Laboratory staff remove a centrifuge's rotor for washing by undoing this nut with their fingers, and tighten it again to 1 N m; someone with a spanner may reach 2 N m. It runs on an M6 stud that ends 7.5 mm above the seat, and the seat is a flat brass ring, 6.6 mm inside and 11.4 mm outside diameter, standing 0.1 mm proud of the plastic rotor round it, which must not be clamped. The closed lid is 19 mm above the seat, the assembly turns at 12,000 rpm, and everything is wiped with soap or 70% ethanol. Make 4,000 a year.

At 2 N m the nut clamps with 2 / (0.2 × 0.006) = 1,670 N. Over 6.5 mm of M6 thread, counting half the cylinder at the pitch diameter, that is 1670 / (π × 5.35 × 6.5 / 2) = 31 MPa of shear. On the brass ring it is 1670 / 68 = 25 MPa. Aluminium 6061-T6 carries both easily, so I turn the nut from bar, mill its grip and anodise it black.

The underside is flat, so it meets only the proud brass and stays 0.1 mm off the plastic. Above a flange of 18 mm diameter, two flats 10 mm apart serve fingers and a common spanner. An 8 mm slot across the top leaves two wings, and the stud ends 1 mm inside it. The thread is therefore open at both ends and can be rinsed. Both cuts are symmetrical, which keeps the nut in balance.

By hand, 1 N m takes about 1 / 0.012 = 83 N from each of two fingers. Whether all users manage that has to be tested.

CAD program (FreeCAD, mm):

```python
"""Rotor nut."""

import FreeCAD as App
import Part
from FreeCAD import Vector

NUT_D = 18
NUT_TOP_D = 15
NUT_H = 10.5
NUT_FLANGE = 3.5
NUT_FLATS, NUT_SLOT, NUT_THREAD = 10, 8, 6.5  # two wings, for fingers or a 10 mm spanner
STUD_D = 6


def turned(corners):
    """A solid about z from corners (r, z)."""
    points = [Vector(0, r, z) for r, z in corners]
    face = Part.Face(Part.makePolygon(points + points[:1]))
    return Part.makeSolid(face.revolve(Vector(0, 0, 0), Vector(0, 0, 1), 360))


r, bore = NUT_D / 2, STUD_D / 2  # M6 right through
nut = turned([(bore + 0.3, 0), (r - 0.5, 0), (r, 0.5), (r, NUT_FLANGE), (NUT_TOP_D / 2, NUT_H), (bore, NUT_H), (bore, 0.3)])
for y in (-NUT_FLATS / 2 - r, NUT_FLATS / 2):
    nut = nut.cut(Part.makeBox(NUT_D, r, NUT_H, Vector(-NUT_D / 2, y, NUT_FLANGE)))
nut = nut.cut(Part.makeBox(NUT_SLOT, NUT_D, NUT_H, Vector(-NUT_SLOT / 2, -NUT_D / 2, NUT_THREAD)))

result = nut.removeSplitter()
Part.show(result)
```
